Design the lever plate through which a hydraulic cylinder turns one jaw of a log grapple. Two such plates stand 74 mm apart with the cylinder's eye between them; this is the one on the side where the cylinder's pin is locked.

Origin at the jaw's hinge, x outward from the other jaw, y up, in mm:
- hinge sleeve, 40 diameter, at (0, 0);
- cross tube, 36 diameter, at (70, -32);
- boss for the cylinder pin, with a 31 spigot, at (-11.7, 74.1);
- M8 threaded insert, with a 12 spigot, for the pin's lock, at (15.1, 53.1);
- a 6 thick tie between the two plates, 34 long, its outer face centred on (51, 50) and sloping down outward at 49 degrees, welded on its outer side too.

The cylinder pushes with 39 kN at most, half on each plate, roughly along x with the jaws open and turning to about 57 degrees above x as they close. Used outdoors, painted. Yearly need: 1,000.

Half the cylinder's force, about 20 kN, acts 74 mm above the hinge, so the plate must carry 1.45 kNm into the sleeve and the tube. That is with the jaws open; as they close, the lever arm peaks at 75 mm and then falls to 50 mm. A narrow crank from pin to hinge would put all of that on the sleeve's weld. I fill in the triangle between pin, sleeve and tube instead, so that the two welds work as a couple 77 mm apart.

That is a flat shape, laser cut from 6 mm S355. The holes are 0.3 mm over the parts that pass through, so the plate sits true for welding. The edge runs at R26 round the pin boss, R29 round the sleeve and R27 round the tube. A broad curve of R138 joins head and foot and leaves about 9 mm outside the tie for its fillet.

I expect about 180 MPa at 160 bar, half of yield, still to be tested.

The part in CadQuery (millimetres):

```python
"""Near lever."""

import math
import cadquery as cq


def polar(r, angle, at=(0, 0)):
    return (at[0] + r * math.cos(math.radians(angle)), at[1] + r * math.sin(math.radians(angle)))


PLATE = 6
SLIP = 0.3  # a cut hole is so much wider than what is welded into it
INSERT_SPIGOT = 12
UPPER_AT, UPPER_D = (70, -32), 36
ARM_R = 29
LEVER_ARM, LEVER_LEAN = 75, 9
PIN_AT = polar(LEVER_ARM, 90 + LEVER_LEAN)
LEVER_HEAD_R = 26
LEVER_FOOT_R = 27
LEVER_SHOULDER, LEVER_BACK = (4, 65, 35), (-45, -35, 138)
SLEEVE_D = 40
FLAG_L = 34
FLAG_ANGLE = -38
FLAG_BOLT_AT = polar(FLAG_L, FLAG_ANGLE, PIN_AT)
HUB_SPIGOT = 31


def tangent(a, b):
    """Direction in degrees of the outward normal of the straight from circle a to circle b."""
    run, rise = b[0] - a[0], b[1] - a[1]
    return math.degrees(math.atan2(rise, run) - math.acos((a[2] - b[2]) / math.hypot(run, rise)))


def outline(*rounds):
    """A closed edge that runs anticlockwise round circles (x, y, r)."""
    first, last = rounds[0], rounds[-1]
    edge = cq.Workplane("XY").moveTo(*polar(last[2], tangent(last, first), last))
    for before, a, b in zip(rounds[-1:] + rounds[:-1], rounds, rounds[1:] + rounds[:1]):
        come, go = tangent(before, a), tangent(a, b)
        sweep = (go - come) % 360
        edge = (
            edge.lineTo(*polar(a[2], come, a))
            .threePointArc(polar(a[2], come + sweep / 2, a), polar(a[2], go, a))
        )
    return edge.close()


result = (
    outline(
        (0, 0, ARM_R),
        (*UPPER_AT, LEVER_FOOT_R),
        LEVER_BACK,
        LEVER_SHOULDER,
        (*PIN_AT, LEVER_HEAD_R),
    )
    .extrude(PLATE)
    .faces(">Z")
    .workplane(origin=(0, 0, PLATE))
    .pushPoints([(0, 0)])
    .hole(SLEEVE_D + SLIP)
    .pushPoints([UPPER_AT])
    .hole(UPPER_D + SLIP)
    .pushPoints([PIN_AT])
    .hole(HUB_SPIGOT + SLIP)
    .pushPoints([FLAG_BOLT_AT])
    .hole(INSERT_SPIGOT + SLIP)
)
```
